Four posts hold the two frame plates of a 113.5 g quadcopter apart. 8,000 are needed a year.

- Distance between the plates' faces: 24 mm.
- One M2 screw enters each end along the axis, by 3.5 mm.
- The camera's edge comes within 2.3 mm of the front posts' axis. It floats, so leave it half a millimetre.
- Plastic side guards will clip round the posts, so the outside must be smooth and round between the plates.
- Load in flight: 4 N from the battery, shared by the four. In a crash the posts also take side knocks.
- Owners open the frame often, so the threads must last.
- Every gram counts.

The camera limits the size. With 2.3 mm to the axis and half a millimetre to keep, the radius can be 1.8 mm at most, so the post is 3.5 mm across. That leaves a wall of 0.75 mm round the M2 thread.

It is turned from 7075-T6 bar, a strong aluminium that suits so thin a wall and repeated screwing. In steel the four posts would weigh about 6 g; in aluminium they weigh about 2 g. The flight load of 1 N each is trivial.

Each end is threaded 5 mm deep, so the 3.5 mm of screw never bottoms. The tapping hole goes on to 6.5 mm to give the tap room, and the middle stays solid. The ends are chamfered 0.15 mm. Black anodising protects the surface.

CAD program (CadQuery, mm):

```python
"""Standoff."""

import cadquery as cq

M2 = 2
M2_PITCH = 0.4
STANDOFF_L = 24
STANDOFF_D, STANDOFF_THREAD, STANDOFF_BORE = 3.5, 5, 6.5

standoff = (
    cq.Workplane("XY")
    .circle(STANDOFF_D / 2)
    .extrude(STANDOFF_L)
    .faces("<Z or >Z")
    .edges()
    .chamfer(0.15)
)
for end in ("<Z", ">Z"):
    standoff = (
        standoff.faces(end)
        .workplane(origin=(0, 0, 0))
        .hole(M2, STANDOFF_THREAD)
        .faces(end)
        .workplane(origin=(0, 0, 0))
        .hole(M2 - M2_PITCH, STANDOFF_BORE)
    )

result = standoff
```
